Gas in a heated culture chamber is driven down a duct behind a removable acrylic baffle. This part is the horizontal partition across that duct; it carries the fans and separates their suction side from their pressure side.

The duct is 860 mm wide and 83 mm deep, between the baffle and the chamber's back wall. From its middle, two 60 mm square fans stand on top at ±150 mm, each with a heater of the same size hung below; each fan with its heater weighs about 155 g. Fan and heater share two M4 screws on a diagonal, at (+25, +25) and (-25, -25) mm from the fan's axis. Heater frames reach 60 °C. At ±330 mm a bundle of leads and hoses up to 14 mm thick drops through. The partition goes in together with the baffle. Humid gas, up to 40 °C. 100 a year.

The load is only two fans and two heaters, so tightness matters more than strength. I choose 5 mm acrylic, which can be cemented along one long edge to an acrylic baffle and bears 60 °C at the heater frames. It is routed in one set-up.

The plate is 83 mm deep, the full depth of the duct. It is 856 mm long, 2 mm short at each end, so that it slides in with the baffle. Those two gaps make 2 x 2 x 83 = 332 mm², against 4,900 mm² in the two fan holes, a leak I accept.

Each fan blows through a 56 mm hole, which leaves the fan's square rim seated all round. Two 4.5 mm holes on the diagonal take the M4 screws that clamp fan, plate and heater together. The 20 mm holes at ±330 mm pass the 14 mm bundles with room to thread them, which leaks another 320 mm².

The model, in build123d:

```python
"""Fan plate."""

from build123d import *

CHAMBER_W = 880
T = 10
THIN = 5
INSIDE = CHAMBER_W / 2 - T
FAN_XS = (-150, 150)
FEEDTHROUGHS = [(-330, 620), (330, 620)]
WALL = 3
CHEEK_D = 86
PILLAR_L = CHEEK_D - WALL
CLEARANCE = {3: 3.4, 4: 4.5, 5: 5.5, 6: 6.6, 12: 12.5, 20: 20.5}
CUT, SIDES = Mode.SUBTRACT, (-1, 1)


def grid(xs, ys):
    return [(x, y) for x in xs for y in ys]


def circles(points, d, mode=CUT):
    with Locations(*points):
        Circle(d / 2, mode=mode)


def fan_screws(size):
    return [(s * size * 5 / 12, s * size * 5 / 12) for s in SIDES] if size < 100 else grid((-52.5, 52.5), (-52.5, 52.5))


with BuildPart() as p:
    with BuildSketch():
        Rectangle(2 * INSIDE - 4, PILLAR_L)
        circles([(x, 0) for x, _ in FEEDTHROUGHS], 20)  # leads and sleeve hoses
        with Locations(*[(x, 0) for x in FAN_XS]):
            Circle(28, mode=CUT)
            circles(fan_screws(60), CLEARANCE[4])
    extrude(amount=THIN)

result = p.part
```
